A plasma cutter's filter-regulator needs a body that leads damp air at up to 10 bar from its inlet down into a filter bowl, up through a valve and out, nowhere tighter than a 3 mm bore. Heights count from the ports' common axis: G1/4 inlet toward -y, G1/4 outlet toward +y, G1/8 gauge port toward +x, reading the outlet. From below, the bowl screws in by M32 x 1 and seals with a 29 x 1.5 mm O-ring on a face at -14 mm, where the filter's carrier also screws in by M10 x 1, 5 mm long. From above, an M32 x 1 bonnet clamps a 30.6 mm diaphragm at +13 mm and stops with its 34 mm flange at +21.5 mm; under the diaphragm sits a 14 mm disc, 1 mm thick, with a 6 mm stud that ends 2.5 mm below the diaphragm. A 6.5 mm poppet on a 2 mm stem closes upward at -3 mm. We need 4,000 a year.

Ports on three sides and cavities at both ends would mean much cutting from solid, so at 4,000 a year I die-cast it in A380. The die opens along y, and slides core the top, the bottom and the gauge port. Threads, bores and the seat are machined from cast stock.

The body is 36 mm across, which leaves 2 mm outside the M32 threads. At 10 bar the bowl pulls with at most 804 N, under 4 MPa in that ring. A pocket round the port barrels keeps thick metal out of the middle.

Two 4 mm ducts lead from the inlet to the bowl. The valve's orifice is 4.5 mm; less the 2 mm stem it leaves 12.8 mm², as much as a 4 mm bore. A 4 mm duct leads on to the outlet, a 2 mm one to the gauge, and a 1.5 mm hole brings outlet pressure up to the diaphragm. The stem runs in a 2.1 mm guide, 6 mm long.

The model, in build123d:

```python
"""Regulator body. Air enters at -y, drops into the bowl, rises through the seat in the middle and leaves at +y; the gauge reads the outlet."""

from math import radians, tan
from build123d import *

SEAT_R = 0.4
FINE = 1
G14 = 13.16
G18 = 9.73
BODY_D, BODY_TOP, BODY_FOOT, BODY_THREAD, MOUTH_L = 36, 23, -21.5, 32, 1.2
PORT_FACE, PORT_BOSS, GAUGE_FACE, GAUGE_BOSS = 20, (21, 20), 19.5, 16
BLANK_FACE, BLANK_BOSS, PAD_Z, PAD_SIZE = 18.8, 13, 16, (10, 5)  # the blind boss and the pad across from the gauge
PORT_DEPTH, PORT_DRILL, GAUGE_PORT_DEPTH, GAUGE_DRILL = 12.5, (11.8, 14.6), 8.5, (8.8, 10)  # a drilling is (diameter, depth)
DUCT_Z, OUTLET_DUCT, GAUGE_DUCT, SENSE_DUCT = 1.5, 4, 2, (1.5, 6.5)  # the upright one is (diameter, y)
INLET_DUCT, INLET_DUCTS = 4, ((-5.5, -7.5), (5.5, -7.5))  # they enter the port from below, 10.5 to 14.5 from its face, about the end of its thread
VANE_THREAD, VANE_THREAD_L, CHAMBER_D, ORIFICE_TOP, DECK_D = 10, 6.5, 9, 4.5, 26
DECK_POCKET = (4.6, 5.6, 4)  # diameter, x and floor of the two cores that thin the deck
DECK, LEDGE, SEAT, BOWL_LEDGE = 10.5, 13, -3, -14
ORIFICE = 4.5
STEM_D = 2
STEM_GUIDE = STEM_D + 0.1
BONNET_FLANGE_D = 34
BONNET_FLANGE_T = 1.5
X, Y, Z = Vector(1, 0, 0), Vector(0, 1, 0), Vector(0, 0, 1)
CUT, KEEP = Mode.SUBTRACT, Mode.INTERSECT
STANDING = (Align.CENTER, Align.CENTER, Align.MIN)


def outline(points, plane=Plane.XY):
    """A closed outline; a corner (u, v, r) is rounded to r."""
    with BuildSketch(plane) as sketch:
        Polygon(*[p[:2] for p in points], align=None)
        for u, v, r in (p for p in points if len(p) == 3):
            fillet(sketch.vertices().sort_by_distance((u, v, 0))[0], r)
    return sketch.sketch


def oblong(u0, u1, v0, v1, r=0):
    """The corners of a rectangle, rounded to r."""
    return [(u, v, r) if r else (u, v) for u, v in ((u0, v0), (u1, v0), (u1, v1), (u0, v1))]


def centred(w, h, r=0):
    return oblong(-w / 2, w / 2, -h / 2, h / 2, r)


def prism(points, axis, start, end, mode=Mode.ADD, draft=0):
    """Extrudes an outline along "x" (points are y, z), "y" (x, z) or "z" (x, y)."""
    plane, way = {"x": (Plane.YZ.offset(start), X), "y": (Plane.XZ.offset(-start), Y), "z": (Plane.XY.offset(start), Z)}[axis]
    way = way if end > start else -way
    face = outline(points, plane).face()
    extrude(face if face.normal_at().dot(way) > 0 else -face, abs(end - start), taper=draft, mode=mode)


def minor(d, pitch):
    """The bore that an inside thread is cut in."""
    return round(d - 1.08 * pitch, 1)


def at(point, way=Z, across=None):
    """The place whose z runs along way, and whose x along across."""
    way = Vector(way).normalized()
    return Plane(origin=Vector(point), x_dir=across or (Y if abs(way.X) > 0.999 else X - way * way.X), z_dir=way).location


def rod(d, start, length, way=Z, mode=Mode.ADD, draft=0):
    """A round boss or pin from start (a point, or a height on the axis) along way."""
    with Locations(at((0, 0, start) if isinstance(start, (int, float)) else start, way)):
        if draft:
            Cone(d / 2, d / 2 - length * tan(radians(draft)), length, align=STANDING, mode=mode)
        else:
            Cylinder(d / 2, length, align=STANDING, mode=mode)


def drill(d, start, depth, way=Z, draft=0):
    rod(d, start, depth, way, CUT, draft)


def regulator_casting():
    """The die casting, with stock in its cored holes; the die opens along y."""
    w, h = PORT_BOSS
    cored = minor(BODY_THREAD, FINE) - 0.6
    with BuildPart() as pocket:  # the room round the port barrels
        rod(27.6, BOWL_LEDGE - 1, DECK - BOWL_LEDGE - 2.5, draft=1.5)
        prism([(-8.2, -9, 7.5), (8.2, -9, 7.5), (8.7, 8), (-8.7, 8)], "y", -PORT_FACE, PORT_FACE, CUT)
        prism([(-6.3, -7, 5.5), (6.3, -7, 5.5), (6.8, 8), (-6.8, 8)], "x", 0, GAUGE_FACE, CUT)
        drill(14, BOWL_LEDGE - 0.5, 10, draft=-2)
    with BuildPart() as pads:
        rod(BLANK_BOSS, (-PORT_FACE, 0, 0), 5, X, draft=-5)
        prism([(y, PAD_Z + z, r) for y, z, r in centred(*PAD_SIZE, 2)], "x", -PORT_FACE, 5 - PORT_FACE, draft=-5)
        rod(2 * BLANK_FACE, BODY_FOOT, BODY_TOP - BODY_FOOT, mode=KEEP)
    with BuildPart() as part:
        rod(BODY_D, BODY_FOOT, BODY_TOP - BODY_FOOT)
        for side in (-1, 1):
            prism(centred(w, h, 1), "y", side * PORT_FACE, 0, draft=-1)
            prism(centred(w + 4, h + 0.6, 1), "y", side * (PORT_FACE - 4), 0, draft=-1)
        rod(GAUGE_BOSS, (GAUGE_FACE, 0, 0), GAUGE_FACE, -X, draft=-1)
        add(pads.part)
        add(pocket.part, mode=CUT)
        drill(cored, BODY_FOOT, BOWL_LEDGE - BODY_FOOT - 0.5, draft=3)
        drill(CHAMBER_D - 0.8, BOWL_LEDGE - 0.5, SEAT - BOWL_LEDGE, draft=2)
        drill(ORIFICE - 0.6, SEAT - 1, ORIFICE_TOP - SEAT, draft=2)
        drill(cored, BODY_TOP, BODY_TOP - LEDGE - 0.5, -Z, draft=3)
        drill(DECK_D - 0.6, LEDGE + 1, LEDGE - DECK + 0.5, -Z, draft=3)
        for side in (-1, 1):
            drill(PORT_DRILL[0] - 0.5, (0, side * PORT_FACE, 0), PORT_DRILL[1] - 0.5, -side * Y, draft=2)
            drill(DECK_POCKET[0], (side * DECK_POCKET[1], 0, LEDGE), LEDGE - DECK_POCKET[2], -Z, draft=3)
        drill(GAUGE_DRILL[0] - 0.5, (GAUGE_FACE, 0, 0), GAUGE_DRILL[1] - 0.5, -X, draft=2)
    return part.part


casting = regulator_casting()
with BuildPart() as part:
    add(casting)
    drill(BODY_THREAD, BODY_FOOT, BOWL_LEDGE - BODY_FOOT)  # M32 x 1 for the bowl
    drill(BODY_THREAD, LEDGE, BODY_TOP - LEDGE)  # M32 x 1 for the bonnet
    drill(BODY_THREAD + 2 * SEAT_R, BODY_FOOT, MOUTH_L)
    drill(BONNET_FLANGE_D + 0.4, BODY_TOP, BONNET_FLANGE_T, -Z)  # the bonnet's stop
    drill(DECK_D, DECK, LEDGE - DECK)
    drill(VANE_THREAD, BOWL_LEDGE, VANE_THREAD_L)  # M10 x 1 for the filter's carrier, which is also the swirl vane
    drill(CHAMBER_D, BOWL_LEDGE, SEAT - BOWL_LEDGE)
    drill(ORIFICE, SEAT, ORIFICE_TOP - SEAT)
    drill(STEM_GUIDE, SEAT, DECK - SEAT)
    for side in (-1, 1):
        for d, depth in ((G14, PORT_DEPTH), PORT_DRILL):  # G1/4 port
            drill(d, (0, side * PORT_FACE, 0), depth, -side * Y)
    for d, depth in ((G18, GAUGE_PORT_DEPTH), GAUGE_DRILL):  # G1/8 port
        drill(d, (GAUGE_FACE, 0, 0), depth, -X)
    for x, y in INLET_DUCTS:
        drill(INLET_DUCT, (x, y, BOWL_LEDGE), -BOWL_LEDGE)  # inlet to bowl
    drill(OUTLET_DUCT, DUCT_Z, PORT_FACE, Y)  # seat to outlet
    drill(GAUGE_DUCT, DUCT_Z, GAUGE_FACE, X)  # seat to gauge
    drill(SENSE_DUCT[0], (0, SENSE_DUCT[1], 0), DECK)  # outlet to diaphragm

result = part.part
```
